- Rides on a crosspiece that moves 82 mm up and down, and is held at either end by a sprung pin.
- Datum: the plane 1 mm behind the fixed housing that guides the pins; nothing may come nearer.
- Pins: 8 mm across, at x = ±16.5, one for each end of travel. They reach 3.8 mm past the datum under 53 N of spring. The arriving part must push a pin back, up to 82 N, and let it drop in.
- Crosspiece: flat face 8 mm behind the datum, in a notch 75 wide with R6.5 corners. It has a round-ended keyway 42 x 10 x 3.5 deep, its mouth chamfered 0.5, and M4 threads at x = ±26, level with the keyway's middle.
- Vertical load: 950 N, or 5.6 kN if air is put on a locked valve.
- 500,000 cycles, 60 a year.

Pins slide over this part at every stroke end, so it is a separate wear piece of D2, milled and hardened to 54 HRC.

One groove, 10 wide and 4.5 deep, runs the full 62 mm length and serves both pins. Above and below it the face slopes back at 30° over 7 mm, to a depth of 4.0. That is more than the pin's 3.8 mm reach, so the pin always meets a slope and never an edge. The height is 28 mm.

M4 screws can't hold 5.6 kN by friction. A key on the back, 41 x 9.85 x 3, carries it instead: over about 31 x 2.5 mm of straight flank that is some 70 MPa. Its root has an R0.5 fillet.

The screws only keep the part on its seat. Their heads lie in the groove, 4 mm high in 4.5, outside the pins' paths.

The part in FreeCAD (millimetres):

```python
"""Lock catch. About the middle of its front face. The ramps push a pin back; it then drops into the groove. The key on its back takes the load."""

import math
import FreeCAD as App
import Part
from FreeCAD import Vector

BACK = Vector(0, 1, 0)
SIDES = (-1, 1)
CLEARANCE = {3: 3.4, 4: 4.5, 5: 5.5, 6: 6.6, 8: 9, 10: 11}
BREAK = 0.5
ROOT_R = 0.5
CATCH_L, CATCH_H, CATCH_T, CATCH_GROOVE, CATCH_RAMP, CATCH_SCREW_X = 62, 28, 8, (10, 4.5), (7, 30), 26
CATCH_KEY = (41, 9.85, 3)


(gap, depth), (run, angle) = CATCH_GROOVE, CATCH_RAMP
half = [(CATCH_T, CATCH_H / 2), (run * math.tan(math.radians(angle)), CATCH_H / 2), (0, CATCH_H / 2 - run), (0, gap / 2), (depth, gap / 2)]
outline = [Vector(-CATCH_L / 2, y, z) for y, z in half + [(y, -z) for y, z in reversed(half)]]
part = Part.Face(Part.makePolygon(outline + outline[:1])).extrude(Vector(CATCH_L, 0, 0))
groove_corners = [
    e for e in part.Edges
    if abs(e.CenterOfMass.y - depth) < 1e-6 and abs(e.CenterOfMass.x) < 1e-6
]
part = part.makeFillet(BREAK, groove_corners)

key_l, key_w, key_t = CATCH_KEY
r = key_w / 2
x = key_l / 2 - r
slot = Part.Wire([
    Part.LineSegment(Vector(-x, CATCH_T, -r), Vector(x, CATCH_T, -r)).toShape(),
    Part.Arc(Vector(x, CATCH_T, -r), Vector(x + r, CATCH_T, 0), Vector(x, CATCH_T, r)).toShape(),
    Part.LineSegment(Vector(x, CATCH_T, r), Vector(-x, CATCH_T, r)).toShape(),
    Part.Arc(Vector(-x, CATCH_T, r), Vector(-x - r, CATCH_T, 0), Vector(-x, CATCH_T, -r)).toShape(),
])
part = part.fuse(Part.Face(slot).extrude(BACK * key_t)).removeSplitter()
key_root = [
    e for e in part.Edges
    if abs(e.CenterOfMass.y - CATCH_T) < 1e-6
    and abs(e.CenterOfMass.x) < key_l / 2
    and abs(e.CenterOfMass.z) < key_w
]
part = part.makeFillet(ROOT_R, key_root)

for s in SIDES:
    part = part.cut(Part.makeCylinder(CLEARANCE[4] / 2, CATCH_T, Vector(s * CATCH_SCREW_X, 0, 0), BACK))

result = part
Part.show(result)
```
